A satellite patch antenna, 25 mm square and 16 g in mass, needs a conducting plate under it, and that plate also carries it at the top of a drone. The antenna is glued on centrally, square to the x axis, and its cable socket is reached from below through the centre. Three plastic masts, 5 mm across at their tops, stand on an 18 mm radius at 0, 120 and 240 degrees and take 2.2 mm screws with 4.2 mm heads from above. A lamp 15 mm below shines up past the plate into a diffusing dome of about 35 mm inside radius. The space is dry. Build rate: 10,000 a year.

The plate wants to be wide for the antenna and small for the lamp, whose light it blocks. A disc of 23 mm radius goes 6 mm past the antenna's rounded corners and still leaves a ring about 12 mm wide for light to reach the upper dome.

It is stamped from aluminium 5052-H32, 0.46 mm thick. The load is only the antenna's 0.16 N, held on three points close to its edges, so a thicker sheet would add mass for nothing.

The three screw holes are 2.5 mm across. At the 120 and 240 degree masts the screw heads pass the antenna's edge with 1.0 mm to spare. Outside the holes 3.7 mm of metal remains.

A 5 mm hole in the middle gives access to the cable socket. All features lie in one plane, so one blanking tool makes the part, and tumbling takes off the burrs.

The model, in OpenSCAD:

```openscad
// Ground plane.

$fn = 96;

CLEAR_D = 2.5;
LAMP_HOLE_R = 18;
PLANE_R = 23;
PLANE_T = 0.46;
PLANE_BORE_D = 5;

module masts() {
    for (k = [0:2])
        rotate(120 * k)
            translate([LAMP_HOLE_R, 0])
                children();
}

linear_extrude(height = PLANE_T)
    difference() {
        circle(r = PLANE_R, $fn = 192);
        circle(d = PLANE_BORE_D);
        masts() circle(d = CLEAR_D);
    }
```
